A shelf's rear edge rests on this rail, which spans between the two rear legs of a cabinet. The legs are 28 mm round poles centred 388 mm either side of the middle. Take depths from their common plane and heights from the rail's centre line. The shelf is a 9 mm board with a 1 mm mat; its rear edge is 7.5 mm in front of the plane, and the mat's top is 14 mm up.

Side rails 22 mm thick, centred at ±385 mm, come from the front to within 10 mm of the plane. A 6 mm back panel lies 14 mm behind it and is screwed to the rail at mid-span. The load is 75 N, spread along the length, with no more than 4 mm of sag. We make 800 a year for indoor use.

There is no prop along 776 mm, so sag sets the section. A solid 28 mm bamboo pole keeps a second moment of area of about 28,000 mm⁴ after its rebate is cut. At 10 GPa, with its ends taken as free to turn, it sags 5 × 75 N × (776 mm)³ / (384 × 10,000 MPa × 28,000 mm⁴) = 1.6 mm, within the 4 mm allowed. Strength is ample: the moment is 75 N × 776 mm / 8 = 7.3 N·m, which the pole carries at about 4 MPa.

The rebate's floor is 4 mm above the axis and its wall 7 mm in front. Board and mat then finish level with the top of the pole, and the cut removes only about 5% of the section. The ledge is 6.4 mm wide, enough for a glued edge.

The pole is sawn, coped to the legs and drilled in a jig, and then rebated. Shallow 22 mm bores at both ends make room for the side rails. End pilots sit 3 mm below the axis, so their screws miss those that hold the side rails. One more pilot at mid-span takes the back's screw.

The model, in CadQuery:

```python
"""Rear shelf rail."""

import cadquery as cq

POLE = 28
SLIM = 22
LEG_X = 388
SIDE_X = LEG_X - (POLE - SLIM) / 2  # side rails lie flush with the inside of the legs
HORN = 10
PLAY = 0.2  # in glued joints
SIDES = (-1, 1)
PILOT_D = 3
FRAME_SCREW = 55
BACK_SCREW = 25
SINK = 2  # heads lie this far under the crest of a pole
STAGGER = 3  # screws that cross pass above and below the level
DECK_T, MAT_T = 9, 1
LEDGE_Y = 7  # from a rail's axis to the wall of its rebate
LEDGE_Z = POLE / 2 - MAT_T - DECK_T
BACK_T = 6
X, Y = cq.Vector(1, 0, 0), cq.Vector(0, 1, 0)


def bore(at, along, d, depth):
    """Each hole starts 1 mm clear of the work."""
    shank = cq.Solid.makeCylinder(d / 2, depth + 1, at - along, along)
    tip = cq.Solid.makeCone(d / 2, 0, 0.3 * d, at + along * depth, along)
    return cq.Workplane(obj=shank).union(cq.Workplane(obj=tip))


def pilot(centre, along, screw, d=POLE):
    """For a screw that comes through the pole of diameter d at centre."""
    return bore(centre + along * (d / 2 - 0.5), along, PILOT_D, screw + SINK - d + 1)


LEG_RAIL_HALF = LEG_X - HORN

rail = cq.Workplane("YZ").circle(POLE / 2).extrude(LEG_RAIL_HALF, both=True)
rebate = (
    cq.Workplane("YZ")
    .moveTo(LEDGE_Y, LEDGE_Z)
    .rect(POLE, POLE, centered=False)
    .extrude(LEG_RAIL_HALF + 1, both=True)
)
copes = (
    cq.Workplane("XY")
    .pushPoints([(s * (LEG_X - PLAY), 0) for s in SIDES])
    .circle(POLE / 2)
    .extrude(POLE, both=True)
)
rail = rail.cut(rebate).cut(copes)

for s in SIDES:
    # room for the side rails
    rail = rail.cut(bore(cq.Vector(s * SIDE_X, POLE / 2, 0), Y * -1, SLIM, POLE / 2 - HORN + PLAY))
    rail = rail.cut(pilot(cq.Vector(s * LEG_X, 0, -STAGGER), X * -s, FRAME_SCREW))

rail = rail.cut(bore(cq.Vector(0, -POLE / 2, -STAGGER), Y, PILOT_D, BACK_SCREW - BACK_T + 1))

result = rail
```
